Two tubes meet at right angles in the drone's landing gear, and this fitting joins them where one ends against the side of the other.

- Through tube: 16 mm outside. The fitting slides along it, is set 62 mm from its middle, and must then hold its place and angle. It has to come off again for repairs.
- Ending tube: 16 mm outside, stopping 11 mm from the through tube's axis. This joint may be permanent.
- A boom clamp 25 mm wide sits at the middle of the through tube.

The ending tube ties the left legs to the right ones. In a hard landing it pulls on the fitting with up to 131 N along its own axis. Mud, water and fertiliser get everywhere down there. Production is 160 pieces a year.

One joint has to release and the other doesn't, so they are made differently. The through tube gets a slit clamp, and the ending tube a bonded socket.

The clamp ring is 22 across and 22 wide, bored 16.1, with nearly 3 of wall. Two ears, parted by a 1.5 slit, are drawn together by one M4 screw. The near ear is drilled clear and the far one tapped, so there is no nut to lose. They point away from the socket, where a key can reach, and run into the ring with 5.5 radii.

The socket is a round nose, 21 across and 22 long. Its bore of 16.2 leaves 0.1 all round for adhesive. The pull of 131 N spreads over π × 16 × 22 = 1,100 mm², or 0.12 MPa.

At 160 a year it is milled from 6061-T6 with no tooling of its own, then anodised.

The model, in CadQuery:

```python
"""Rail tee."""

import cadquery as cq

THREAD = {3: (0.5, 2.5, 3.4), 4: (0.7, 3.3, 4.5), 5: (0.8, 4.2, 5.5), 6: (1, 5, 6.6), 8: (1.25, 6.8, 9), 10: (1.5, 8.5, 11)}
LEAD = 0.5  # lead-in chamfer of bores and spigots
SLIP = 0.1  # a clamp's bore over its tube
BOND = 0.2  # a bonded seat over its tube
SLIT = 1.5
BAR_D = 16
RAIL_TEE = (BAR_D, 11, 22, 21, BAR_D, 22)
TEE_EAR_W, TEE_EAR_L, TEE_SCREW_OUT, TEE_FILLET = 12, 12, 7.5, 5.5
FROM_LEFT = (False, True, True)


def clear(d):
    return THREAD[d][2]


def ear_box(length, thickness, width):
    """A box that reaches from the ring's axis toward -x."""
    return cq.Workplane("XY").box(length, thickness, width, centered=FROM_LEFT).translate((-length, 0, 0))


tube, radius, width, nose_d, branch, nose_l = RAIL_TEE

# A ring with a square side that reaches toward +x, and clamp ears toward -x
tee = (
    cq.Workplane("XY")
    .circle(radius)
    .extrude(width / 2, both=True)
    .union(cq.Workplane("XY").box(radius, 2 * radius, width, centered=FROM_LEFT))
    .union(ear_box(radius + TEE_EAR_L, TEE_EAR_W, width))
    .edges("|Z")
    .edges(cq.selectors.BoxSelector((-radius, -TEE_EAR_W / 2 - 0.1, -1), (-1, TEE_EAR_W / 2 + 0.1, 1)))
    .fillet(TEE_FILLET)
)

# The nose, with a bonded seat for the branch
tee = tee.union(cq.Workplane("YZ", origin=(radius, 0, 0)).circle(nose_d / 2).extrude(nose_l))
seat_d = branch + BOND
tee = tee.faces(">X").workplane(origin=(0, 0, 0)).cskHole(seat_d, seat_d + 2 * LEAD, 90, depth=nose_l)

# The ring's bore, the slit of its ears, and their clamp screw from +y
bore_d = tube + SLIP
tee = (
    tee.faces(">Z")
    .workplane(origin=(0, 0, 0))
    .cskHole(bore_d, bore_d + 2 * LEAD, 90)
    .cut(ear_box(radius + TEE_EAR_L, SLIT, width))
    .copyWorkplane(cq.Workplane("ZX", origin=(-radius - TEE_SCREW_OUT, TEE_EAR_W / 2, 0)))
    .cboreHole(4, clear(4), TEE_EAR_W / 2, depth=TEE_EAR_W)
)

result = tee
```
